A ceramic tile in a power module has circuit copper on top and is soldered to a metal base below. Solder doesn't wet ceramic, so the underside needs a metal layer.

Requirements, measured from the tile's centre:
- Tile: 41 x 35 x 0.63 mm alumina. Keep at least 1 mm bare at every edge for 2,000 V isolation.
- Top side: about 1,050 mm² of copper, 0.3 mm thick, within x = ±19 and y = ±16. The tile must stay flat after a furnace cycle above 1,000 °C.
- Heat: four sources of 26 W each, 7 mm square, at (±15, -6) and (±5, 8), all to pass through this layer.
- The layer bonds to the tile without filler and solders to a nickel-plated base.
- Annual need: 100,000.

Flatness settles the thickness. The layer is copper, 0.3 mm thick like the circuit side, so both faces pull on the tile almost alike. Its area is 38 x 32 = 1,216 mm², against 1,050 mm² above, so the balance is close but not exact.

The outline leaves 1.5 mm of bare ceramic all round, half as much again as the minimum. It also covers the full footprint of every heat source, with at least 0.5 mm beyond the outermost chip edge.

A plain rectangle can be blanked from foil and bonded directly in the furnace. The corners have 0.5 mm radii, which suit the punch and avoid a sharp point in the electric field.

The model, in OpenSCAD:

```openscad
// Back foil.

$fn = 96;

ceramic_l = 41;
ceramic_w = 35;
foil_t = 0.3;
foil_r = 0.5;
margin = 1.5;
foil_x = ceramic_l / 2 - margin;
foil_y = ceramic_w / 2 - margin;
back_foil = [[-foil_x, -foil_y], [foil_x, -foil_y], [foil_x, foil_y], [-foil_x, foil_y]];

module foil(outline) {
    linear_extrude(foil_t)
        offset(r = foil_r)
            offset(delta = -foil_r)
                polygon(outline);
}

foil(back_foil);
```
